Behind a robot's elbow, a flat cover closes the window through which fitters reach three motors. This part seals it against dust and splashes.
- Window corners in mm, from the elbow's pivot (y to the left, z up): (−112, −30), (126, −30), (126, 160), (97, 195), (−82, 195), (−112, 173), all rounded to 10.
- A rebate runs round the window, 2 deep. Its outer wall lies 6.5 outside the window's edge.
- The cover is screwed down until it bears on the metal outside the rebate.
- The cover comes off for service with the window upright, and the seal must stay in place.
- One per robot, 1,500 a year.

Since the cover stops on metal, the rebate alone sets the squeeze. Closed-cell foam 3 mm thick in 2 mm of depth is pressed by a third, whatever the screw torque, and it doesn't soak up water.

The ring follows the window's edge and is 6 mm wide. That leaves 0.5 mm to the rebate's outer wall, so it drops in without stretching. Its outer corners grow to 16 mm radius and keep the width constant.

A steel-rule die cuts the ring in one piece, so there is no butt joint to leak. Self-adhesive backing holds it in the upright rebate when the cover is off.

The model, in CadQuery:

```python
"""Elbow rear gasket, drawn flat: x is the brief's y and y is its z, both from the elbow's pivot.
The face at z = 3 carries the adhesive and lies on the rebate's floor."""

import cadquery as cq

FOAM_T = 3
FOAM_W = 6
REAR_WINDOW = [(-112, -30), (126, -30), (126, 160), (97, 195), (-82, 195), (-112, 173)]
WINDOW_R = 10

window = (
    cq.Workplane("XY")
    .polyline(REAR_WINDOW)
    .close()
    .extrude(FOAM_T)
    .edges("|Z")
    .fillet(WINDOW_R)
)

result = (
    cq.Workplane("XY")
    .polyline(REAR_WINDOW)
    .close()
    .offset2D(FOAM_W, "intersection")
    .extrude(FOAM_T)
    .edges("|Z")
    .fillet(WINDOW_R + FOAM_W)
    .cut(window)
)
```
